This arm carries thrust from a jack's saddle down to its elbow. Measured from the saddle pivot, a 10 mm pin, the elbow's 22 mm cross bar lies 155 mm away. The arm swings from 6° to 55° off horizontal and takes 6.3 kN in compression. At the saddle it works between cheeks 37 mm apart, under a roof 24.5 mm above the pin. At the elbow it fits between another arm's ears, also 37 mm apart. An identical arm, turned end for end, pivots 34 mm from the first pin, and the two must keep equal angles. A 3 mm plate will be welded inside each side to widen whatever does this. Two lower arms pivot straight below these pins, 34 mm down when the jack is closed. Their toothed ends reach 20 mm up from their own pins, and the plates inside them stand 34 mm apart, so this arm's end must fit into the gaps between their teeth. A 12 mm screw runs through the middle of the elbow bar, and a crimping tool must reach it from above, 10 to 20 mm inward of the bar's axis. The workshop is dusty and sometimes damp. Quantity: 40,000 a year.

Compression over 155 mm calls for a stiff section from little metal, so the arm is a channel folded from 2 mm S355 in a progressive die. It is 36 mm wide, which leaves 0.5 mm each side in the 37 mm gaps. A sunk rib stiffens each wall without adding width.

Equal angles come from gear teeth cut in the wall ends, on a 17 mm pitch radius, half the pin spacing. The two walls are half a pitch out of step. Turned end for end, a tooth then meets a gap, and one arm serves both sides.

The elbow holes have inward collars. With the mouth rounded, 2.5 mm of straight bore remains, and 3.2 kN per ear bears at 58 MPa. Holes are 0.4 mm over their pins, about half of which the coating takes up. A round notch in the web's end lets the crimping tool in. Two 9 mm web holes are the die's pilots.

CAD program (CadQuery, mm):

```python
"""Upper arm. The origin is on the saddle pin's axis, midway between the walls, and x runs to the elbow. Drawn upside down: the web, at -z here, is on top in the jack."""

from math import acos, asin, cos, degrees, hypot, pi, radians, sin, sqrt, tan
import cadquery as cq

ARM_L = 155
PIN_X = 17  # pins from the middle: the pitch radius of the gear sectors
RISE = 17  # pins above and below the screw when closed: the upper and lower teeth then lie in each other's gaps
SIDE_PLAY = 0.5
HOLE_PLAY = 0.4  # leaves 0.2 when both pieces are coated
ARM_ANGLE = degrees(asin(RISE / ARM_L))
ARM_T, ARM_BEND_R = 2, 3  # 1.5 thicknesses for the die
UPPER_W, UPPER_DEPTH, UPPER_EDGE, UPPER_EAR_R = 36, 15.5, 9.5, 17.5
LOWER_W = 44
WEB_START, WEB_END = 4, ARM_L - 18
RELIEF, CORNER_R = 1.2, 1  # reliefs at the ends of the bends
NOTCH_R, NOTCH_DEPTH = 14, 8
WEB_HOLE_D, WEB_HOLES_X = 9, (22, 113.5)  # the die's pilots
RIB_H, RIB_R = 1.2, 1.2
UPPER_RIB = (16, 133, -2, 2.5)  # from, to, height above the arm's line, width of its crest
COLLAR_H = (LOWER_W - UPPER_W) / 2 - ARM_T - SIDE_PLAY
EDGE_R = 4
TEETH, SECTOR_TEETH, PRESSURE_ANGLE, BACKLASH = 8, 3, 30, 0.5  # each tooth is thinned to run free when the load takes up the pins' play
TOOTH_STEP, TIP_R, FLANK_R, ROOT_R, ROOT_FILLET = 360 / TEETH, 20, 14.8, 12.8, 1.5
PIN_D = 10
TRUNNION_D = 22


def bend_start(depth):
    """Where an arm's flat wall ends above its web."""
    return ARM_T + ARM_BEND_R - depth


def channel(width, depth, t, r):
    """A U of sheet, as high as its bends."""
    outer = r + t
    x = width / 2 - outer  # centres of the bends
    k = sqrt(0.5)
    return (
        cq.Workplane("YZ", origin=(WEB_START, 0, -depth))
        .moveTo(-x - outer, outer)
        .threePointArc((-x - k * outer, outer - k * outer), (-x, 0))
        .lineTo(x, 0)
        .threePointArc((x + k * outer, outer - k * outer), (x + outer, outer))
        .lineTo(x + r, outer)
        .threePointArc((x + k * r, outer - k * r), (x, t))
        .lineTo(-x, t)
        .threePointArc((-x - k * r, outer - k * r), (-x - r, outer))
        .close()
        .extrude(WEB_END - WEB_START)
    )


def tooth():
    """One tooth along +x; each flank is the arc through three points of the involute, on a straight foot that clears the mate's tip."""
    base_r = PIN_X * cos(radians(PRESSURE_ANGLE))
    involute = lambda r: tan(acos(base_r / r)) - acos(base_r / r)
    half = lambda r: pi / 2 / TEETH - BACKLASH / 2 / PIN_X + involute(PIN_X) - involute(r)
    flank = [cq.Vector(r * cos(half(r)), r * sin(half(r)), 0) for r in (FLANK_R, PIN_X, TIP_R)]
    foot = flank[0] - cq.Edge.makeThreePointArc(*flank).tangentAt(0) * 5
    start, middle, tip = flank
    return (
        cq.Workplane("XY")
        .moveTo(foot.x, foot.y)
        .lineTo(start.x, start.y)
        .threePointArc((middle.x, middle.y), (tip.x, tip.y))
        .lineTo(tip.x, -tip.y)
        .threePointArc((middle.x, -middle.y), (start.x, -start.y))
        .lineTo(foot.x, -foot.y)
        .close()
        .extrude(ARM_T)
        .edges("|Z")
        .edges(">X")
        .fillet(CORNER_R)
        .translate((TIP_R - tip.x, 0, 0))
    )


def sector():
    """The root circle with its teeth, the first along +x."""
    shape = cq.Workplane("XY").circle(ROOT_R).extrude(ARM_T)
    for i in range(SECTOR_TEETH):
        shape = shape.union(tooth().rotate((0, 0, 0), (0, 0, 1), i * TOOTH_STEP))
    return (
        shape.edges("|Z")
        .filter(lambda e: abs(hypot(e.Center().x, e.Center().y) - ROOT_R) < 0.001)
        .fillet(ROOT_FILLET)
    )


def first_tooth(side):
    """The turn of a wall's sector from the arm's line."""
    return 90 - ARM_ANGLE + (TOOTH_STEP / 2 if side < 0 else 0)


def arm_wall(side, depth, ear_r, edge):
    """The flat wall on that side, lying on XY; edge is the height of its free edge."""
    low = bend_start(depth)
    relief = low + RELIEF
    below = cq.Workplane("XY").center(0, relief - ROOT_R / 2).rect(2 * ROOT_R, ROOT_R).extrude(ARM_T)
    web_land = [(WEB_START, relief), (WEB_START, low), (WEB_END, low), (WEB_END, relief)]
    outline = [(0, relief), *web_land, (ARM_L, relief), (ARM_L, edge), (0, edge)]

    def inside_corner(e):
        """The sharp inside corners of the outline."""
        c = e.Center()
        return (abs(c.y - relief) < 0.001 and c.x > WEB_START - 1) or (abs(c.y - edge) < 0.001 and c.x > WEB_END)

    return (
        sector()
        .rotate((0, 0, 0), (0, 0, 1), first_tooth(side))
        .cut(below)
        .union(cq.Workplane("XY").polyline(outline).close().extrude(ARM_T))
        .union(cq.Workplane("XY").center(ARM_L, 0).circle(ear_r).extrude(ARM_T))
        .edges("|Z")
        .edges(cq.selectors.NearestToPointSelector((ROOT_R - 3, edge, ARM_T / 2)))
        .fillet(EDGE_R)
        .edges("|Z")
        .filter(inside_corner)
        .fillet(CORNER_R)
    )


def rib(plane, size):
    """A rib's bulge on a thin foot; it rises from that plane with walls at 45 degrees."""
    start, end, _, flat = size
    foot = cq.Workplane(plane).slot2D(end - start + 4 * RIB_H, flat + 4 * RIB_H).extrude(-ARM_T / 4)
    bulge = cq.Workplane(plane).slot2D(end - start + 2 * RIB_H, flat + 2 * RIB_H).extrude(RIB_H, taper=45)
    return foot.union(bulge).faces("%CONE").edges("%CIRCLE").fillet(RIB_R)


width = UPPER_W
depth = UPPER_DEPTH
rib_size = UPPER_RIB

hole_d = TRUNNION_D + HOLE_PLAY

part = channel(width, depth, ARM_T, ARM_BEND_R)

# the round cut in the web's end that lets the crimping tool in
web = cq.Workplane("XY", origin=(0, 0, -depth))
part = part.cut(web.center(WEB_END - NOTCH_DEPTH + NOTCH_R, 0).circle(NOTCH_R).extrude(ARM_T))
part = part.cut(
    cq.Workplane("XY", origin=(0, 0, -depth))
    .pushPoints([(x, 0) for x in WEB_HOLES_X])
    .circle(WEB_HOLE_D / 2)
    .extrude(ARM_T)
)

for side in (-1, 1):
    wall = (
        arm_wall(side, depth, UPPER_EAR_R, UPPER_EDGE)
        .rotate((0, 0, 0), (1, 0, 0), 90)
        .translate((0, (side * (width - ARM_T) + ARM_T) / 2, 0))
    )
    collar = (
        cq.Workplane("XZ", origin=(ARM_L, side * width / 2, 0))
        .circle((hole_d + ARM_T) / 2)
        .extrude(side * (ARM_T + COLLAR_H))
    )
    middle = ((rib_size[0] + rib_size[1]) / 2, side * (width / 2 - ARM_T), rib_size[2])
    bulge = rib(cq.Plane(origin=middle, xDir=(1, 0, 0), normal=(0, -side, 0)), rib_size)
    part = part.union(wall).union(collar).union(bulge).cut(bulge.translate((0, side * ARM_T, 0)))

part = part.cut(cq.Workplane("XZ").circle((PIN_D + HOLE_PLAY) / 2).extrude(width, both=True))
part = part.cut(cq.Workplane("XZ", origin=(ARM_L, 0, 0)).circle(hole_d / 2).extrude(width, both=True))

# mouths of the trunnion's holes
part = (
    part.edges("%CIRCLE")
    .filter(lambda e: abs(e.radius() - hole_d / 2) < 0.01 and abs(e.Center().y) > width / 2 - 0.01)
    .fillet(ARM_T / 2)
)

result = part
```
